Inside a drone's plastic shell, six of these (1,200 a year) carry the arms' bending to two metal rings. Each arm sees 42 N up at radius 600.

Datum: craft's centre axis, and the lower ring's underside as height 0.
- Lower ring: heights 0 to 3, outer radius 131, with a deck of the same radius on it; radial slot from radius 106.7 to 117.1, 3 wide; M3 screw from above at radius 125, 9 to one side (clockwise, as seen from there).
- Upper ring: heights 60 to 62.5; slot from radius 138.4 to 143.6, 2 wide. The shell's lip lies under it, heights 57.5 to 60, with a notch 6 wide from the hatch out to radius 144.5.
- Arm socket: axis at height 12, tail 42.3 in diameter from radius 283 outward, bored 37 for its first 2 mm and 36 beyond, with slots top and bottom through its wall, 1.7 wide and 12 deep. A disc in the 37 bore holds a plug; its notches top and bottom, 5 wide and from 9 off the axis outward, let the part through. The arm's end, 36 in diameter, comes in to radius 293.
- The plug, 8 high, lies on that axis from radius 280 outward. Its 6 mm lead runs beside the part, and swings in to the axis between radius 252 and 280. Thin aerial leads cross at radius 160, height 21.
- The shell's stub has an inside radius of 27 at radius 195 and 24.5 at radius 260, and is bored to 21.25 round the socket's tail. It grows 1.8 outward when damp. The shell's floor is at height -20.7 at radius 156.

The part goes in by a 270 mm hatch, before the two rings.

The thrust gives 42 x (600 - 141) = 19 N m, which two rings 60 mm apart take as about 320 N: a push above and a pull below. A plate on edge is the right shape, so I laser-cut 1.5 mm 5052, which also folds.

A tab at the top bears in the upper ring's slot. A hook below pulls on the end of the lower slot; 320 N on its 2 x 1.5 mm face would be 107 MPa, and a folded flange with an M3 clinch nut shares it. Small radii relieve the corners there, which remain the most stressed spots.

The outer end is a fork in the socket's slots. It isn't fixed, because the shell grows 1.8 mm; it enters 11 mm, ends 1 mm before the bottom of the slots, and its inner edge stops 2 mm short of the arm. Its 20 mm gap clears plug and lead.

The spar keeps 1 mm off the shell; its toe, at radius 156, has only about 0.6, and the shell's wall scatters by 0.5. At the fork the gap closes to 0.2, so that it props the stub's bore up and down; the slots hold it only sideways. Three holes of 26 to 30 mm lighten it, and the first passes the aerial leads. Even if the rib took all the bending, the section at the largest hole would see about 31 MPa.

The part in CadQuery (millimetres):

```python
"""Rib. A spar from an arm's socket to the two rings, 1 clear of the shell but for its toe and fork: its head pushes on the upper ring, its hook pulls on the lower one, and its flange is screwed under that.
Its fork props the shell's stub in its bore, and slides there as the nylon grows and shrinks with damp and heat.
The part lies on its side: x is the radius, y the height over the lower ring's underside, and the flange points along z. The heights among the constants count from the ground, 369 below that underside."""

import math

import cadquery as cq

ARM_Z = 381  # plane of the six stubs
GLUE, BED = 0.1, 1  # a bond line or a fit's play; the gap to the shell's untooled inside, whose wall scatters by 0.5, and to the bottom of the socket's slots
WALL = 2.5
SEAM_Z = 429
RIM_Z = 431.5
RIM_R = 148
HATCH_R = 135
STUB_END = 313
STUB_D = 47
STUB_BORE = 42.5
STUB = [(130, 30), (195, 29.5), (232, 29), (260, 27), (288, STUB_D / 2)]  # distance from the centre, radius
SOCKET_TAIL = 30
SOCKET_END = 17
FORK_SLOT = 12
SPIGOT_NOSE = 37
LEAD_IN = 0.5
SOCKET_CARRIER_D = 37
DECK_Z = 372
RING_T = 3
RING_IN = 117
RING_Z = DECK_Z - RING_T
RIB_T, RIB_HOOK, RIB_TAB, RIB_LOW, RIB_TOE, RIB_KNEE = 1.5, (107, RING_IN), (138.5, 143.5), 349, 156, 170  # radii, and the height of its lower edge
RIB_FLANGE_AT, RIB_FLANGE, RIB_SCREW, RIB_RELIEF, RELIEF_R, CLINCH_HOLE = 125, (12, 14.5), 9, 4, 0.8, 4.2
RIB_HOLES, FORK_FROM, FORK_GAP = [(160, 386, 26), (194, ARM_Z, 30), (230, ARM_Z, 28)], 252, 20  # radius, height, across
FORK_ROOM, HEAD_R, FOOT_R = 2, 1.5, 3  # the fork slides in its socket, and its inner edge stops so far short of the arm's end; the radii at the roots of the rib's head and foot


def rib_web():
    """The flat part of a rib, up to the bend of its flange: x is the radius, y the height over the lower ring's underside."""
    tail = STUB_END - SOCKET_TAIL
    tip, heel = tail + FORK_SLOT - BED, STUB_END + SOCKET_END - SPIGOT_NOSE - FORK_ROOM
    outside, inside = STUB_BORE / 2 - 2 * GLUE, SOCKET_CARRIER_D / 2 + GLUE
    spar = [(RIB_KNEE, STUB[1][1] - WALL - BED), *((r, half - WALL - BED) for r, half in STUB[1:4]), (tail - 8, outside), (tip - LEAD_IN, outside),
            (tip, outside - LEAD_IN), (tip, inside), (heel, inside), (heel, FORK_GAP / 2)]
    under, relief, bend = SEAM_Z - WALL - BED, RING_Z - RIB_RELIEF, RING_Z - 2 * RIB_T
    left, right = RIB_FLANGE_AT - RIB_FLANGE[0] / 2, RIB_FLANGE_AT + RIB_FLANGE[0] / 2
    head = [(RIM_R, under), (RIB_TAB[1], under), (RIB_TAB[1], RIM_Z - 3 * GLUE), (RIB_TAB[0], RIM_Z - 3 * GLUE), (RIB_TAB[0], SEAM_Z - GLUE), (HATCH_R, SEAM_Z - GLUE)]
    leg = [(HATCH_R, relief), (right, relief), (right, bend), (left, bend), (left, relief), (RIB_HOOK[1], relief), (RIB_HOOK[1], DECK_Z - 2 * LEAD_IN),
           (RIB_HOOK[1] - LEAD_IN, DECK_Z - LEAD_IN), (RIB_HOOK[0], DECK_Z - LEAD_IN), (RIB_HOOK[0], relief - 6), (left, RIB_LOW), (RIB_TOE, RIB_LOW), (RIB_TOE + 6, RIB_LOW + 5)]
    edge = [(r, ARM_Z - half) for r, half in spar] + [(r, ARM_Z + half) for r, half in spar[::-1]] + head + leg
    web = (
        cq.Workplane("XY")
        .polyline([(r, z - RING_Z) for r, z in edge])
        .close()
        .extrude(RIB_T)
    )
    web = web.edges("|Z").edges(cq.selectors.NearestToPointSelector((HATCH_R, -RIB_RELIEF, RIB_T / 2))).fillet(FOOT_R)
    web = (
        web.edges("|Z")
        .edges(cq.selectors.BoxSelector((RIB_HOOK[1] - 0.1, -RIB_RELIEF - 0.1, 0), (right + 0.1, -RIB_RELIEF + 0.1, RIB_T)))
        .fillet(RELIEF_R)
    )
    web = web.edges("|Z").edges(cq.selectors.NearestToPointSelector((RIB_TAB[1], under - RING_Z, RIB_T / 2))).fillet(HEAD_R)
    # room for the plug and its lead
    web = web.cut(cq.Workplane("XY").center(tip, ARM_Z - RING_Z).slot2D(2 * (tip - FORK_FROM), FORK_GAP).extrude(RIB_T))
    for r, z, d in RIB_HOLES:
        web = web.cut(cq.Workplane("XY").center(r, z - RING_Z).circle(d / 2).extrude(RIB_T))
    return web


bend, top = 2 * RIB_T, RIB_FLANGE[1] + RIB_T / 2
s = math.sqrt(0.5)
flange = (
    cq.Workplane("YZ", origin=(RIB_FLANGE_AT - RIB_FLANGE[0] / 2, 0, 0))
    .moveTo(-bend, 0)
    .threePointArc((-bend + bend * s, bend - bend * s), (0, bend))
    .lineTo(0, top)
    .lineTo(-RIB_T, top)
    .lineTo(-RIB_T, bend)
    .threePointArc((-bend + RIB_T * s, bend - RIB_T * s), (-bend, RIB_T))
    .close()
    .extrude(RIB_FLANGE[0])
)
screw_hole = (
    cq.Workplane("XZ", origin=(RIB_FLANGE_AT, 0, RIB_T / 2 + RIB_SCREW))
    .circle(CLINCH_HOLE / 2)
    .extrude(2 * RIB_T, both=True)
)

result = rib_web().union(flange).cut(screw_hole)
```
